- Fixes a small electric motor under the foam wing of a model aircraft, with its propeller behind it.
- Datum: motor axis and the can's shaft-end face. "Ahead" means away from the propeller.
- Motor can: 7 mm in diameter, 16 mm long. Two 0.8 mm leads enter its far end.
- Foam pad: flat, 4.9 mm above the axis, 15 mm wide and 10.1 mm long, its middle 8 mm ahead of the datum face. A slot along its middle is 1.4 mm wide, 1.05 mm deep and 9.7 mm long.
- More foam begins about 24 mm ahead of the datum face. The propeller turns just behind that face.
- Loads: thrust 0.13 N ahead, 1.5 N·mm when the propeller is blocked, 4.2 N from the motor in a hard landing. The propeller gets pulled off by hand.
- Two-part tools without slides.
- 400,000 a year.

The motor goes in by a push, with no screws, so the holder is a spring clip moulded in ABS. Its bore is 6.8 mm for the 7 mm can, and a slit from 2.2 mm wide lets it spring open and gives the leads a way in. The wall is about 1.1 mm.

Thrust pushes the can ahead, so a lip closes that end. It covers only the upper part, which leaves the jaws beside the slit free to spring. A pull on the propeller acts the other way, against the clip's grip. For that, the bore is relieved between three ribs and the gaps take glue.

The 14 x 9.5 mm flange spreads the load on the foam. The landing's 4.2 N over 133 mm² is 0.03 MPa. A key, 1.3 mm wide and 1 mm high, lines the motor up in the pad's slot.

Sleeve, slit and flange all widen toward the mouth, so the tool opens along the axis.

CAD program (build123d, mm):

```python
"""Motor holder. A spring clip with a glue flange. Its slit lets the leads in; the thrust presses the motor against its lip.
Glue in the gaps between its ribs holds the can when a propeller is pulled off."""

import math
from build123d import *

DRAFT = 1
MOTOR_D = 7
MOTOR_L = 16
HOLDER_GRIP, HOLDER_WALL, HOLDER_SLIT, HOLDER_BACK, HOLDER_SEAT = 0.2, 0.95, 2.2, 3.2, 2.8
HOLDER_LIP_D, HOLDER_LIP_FROM, HOLDER_RIBS, HOLDER_RIB_W, HOLDER_FILLET = 5, 1.5, 3, 0.9, 0.4
FLANGE_W, FLANGE_L, FLANGE_T, FLANGE_UP, KEY_W, KEY_H = 14, 9.5, 1.2, 4.9, 1.3, 1
LOW = (Align.CENTER, Align.CENTER, Align.MIN)
HIGH = (Align.CENTER, Align.CENTER, Align.MAX)


def tan(degrees):
    return math.tan(math.radians(degrees))


HOLDER_MOUTH, HOLDER_END = -HOLDER_BACK, -MOTOR_L - HOLDER_WALL


def holder_slit():
    closed_end, open_end = HOLDER_SLIT / 2, HOLDER_SLIT / 2 + MOTOR_L * tan(DRAFT)
    with BuildPart() as slit:
        with BuildSketch(Plane.XZ):
            Polygon((-closed_end, -MOTOR_L), (closed_end, -MOTOR_L), (open_end, 0), (-open_end, 0), align=None)
        extrude(amount=MOTOR_D)
    return slit.part


bore, outside, length = (MOTOR_D - HOLDER_GRIP) / 2, MOTOR_D / 2 + HOLDER_WALL, HOLDER_MOUTH - HOLDER_END
mouth = Plane.XY.offset(HOLDER_MOUTH)
with BuildPart() as relief:  # drafted from the seat to the mouth, but for the straight ribs that steady the can
    with Locations((0, 0, HOLDER_SEAT - MOTOR_L)):
        Cone(bore + 0.03, bore + 0.03 + (MOTOR_L - HOLDER_SEAT) * tan(DRAFT * 0.7), MOTOR_L - HOLDER_SEAT, align=LOW)
    with PolarLocations(bore, HOLDER_RIBS, 90):
        Box(2, HOLDER_RIB_W, 2 * MOTOR_L, mode=Mode.SUBTRACT)
with BuildPart() as holder:
    with Locations((0, 0, HOLDER_END)):
        Cone(outside, outside + length * tan(DRAFT), length, align=LOW)
    with BuildSketch(mouth):
        with Locations((0, FLANGE_UP - FLANGE_T / 2)):
            Rectangle(FLANGE_W, FLANGE_T)
        with Locations((0, FLANGE_UP)):
            Rectangle(KEY_W, 2 * KEY_H)
    extrude(amount=-FLANGE_L, taper=DRAFT * 0.7)
    roots = holder.edges().filter_by(lambda edge: edge.length > FLANGE_L - 0.1 and KEY_W < abs(edge.center().X) < bore)
    fillet(roots.filter_by_position(Axis.Y, 0, FLANGE_UP - FLANGE_T / 2), HOLDER_FILLET)
    with Locations((0, 0, -MOTOR_L)):
        Cylinder(bore, MOTOR_L, align=LOW, mode=Mode.SUBTRACT)  # for the 7 mm can
        Cylinder(HOLDER_LIP_D / 2, 4 * HOLDER_WALL, mode=Mode.SUBTRACT)
        with Locations((0, HOLDER_LIP_FROM, 0)):  # the lip ends above the jaws, which spring freely
            Box(2 * MOTOR_D, MOTOR_D, 2 * HOLDER_WALL, align=(Align.CENTER, Align.MAX, Align.MAX), mode=Mode.SUBTRACT)
    add(relief.part, mode=Mode.SUBTRACT)
    with Locations((0, 0, HOLDER_MOUTH)):
        Cone(bore - 0.05, bore + 0.35, 0.4, align=HIGH, mode=Mode.SUBTRACT)  # lead-in
    add(holder_slit(), mode=Mode.SUBTRACT)

result = holder.part
```
